- Job: hold a robot's tether socket so that it faces straight down.
- Two aluminium beams, 44 mm apart face to face, run either side. The plate is welded between them.
- The socket drops in from above. Its nose is 20 mm across, and its 58 x 32 mm flange has two M5 clearance holes 22 mm either side of the nose.
- Below, a 26 mm locking sleeve is turned by hand and needs finger room, so nothing loose or bulky may sit there.
- A frame rail limits the length to 31 mm on one side of the nose.
- Load: the hand force of plugging, about 100 N. The tether's pull is taken elsewhere.
- Submerged in sea water. Quantity 30 a year.

A small flat plate is enough, so it is laser-cut from 6.35 mm 5052, a weldable sheet alloy that stands sea water. It is 43.8 mm wide, 0.1 mm short of each beam, and 61.8 mm long, which supports the whole 58 mm flange and stays inside the rail.

The central hole is 20.5 mm, 0.25 mm clear of the nose all round. Nuts underneath would crowd the fingers on the locking sleeve, so the two screw holes are tapped M5 in the plate itself. Its thickness gives about eight turns of thread, ample for 100 N. They are tapped in a jig, 44 mm apart.

The part in CadQuery (millimetres):

```python
"""Socket plate."""

import cadquery as cq

SIDES = (1, -1)
TUBE = 30
BEAM_Y = 37
PLATE, WELD_GAP = 6.35, 0.1
SOCKET_SCREW_X = 22
SOCKET_PLATE = 61.8
SOCKET_HOLE = 20.5

HALF = TUBE / 2
SOCKET_SCREWS = [(s * SOCKET_SCREW_X, 0) for s in SIDES]
SOCKET_TAP = 5

result = (
    cq.Workplane("XY")
    .rect(SOCKET_PLATE, 2 * (BEAM_Y - HALF - WELD_GAP))
    .circle(SOCKET_HOLE / 2)
    .pushPoints(SOCKET_SCREWS)
    .circle(SOCKET_TAP / 2)
    .extrude(PLATE)
)
```
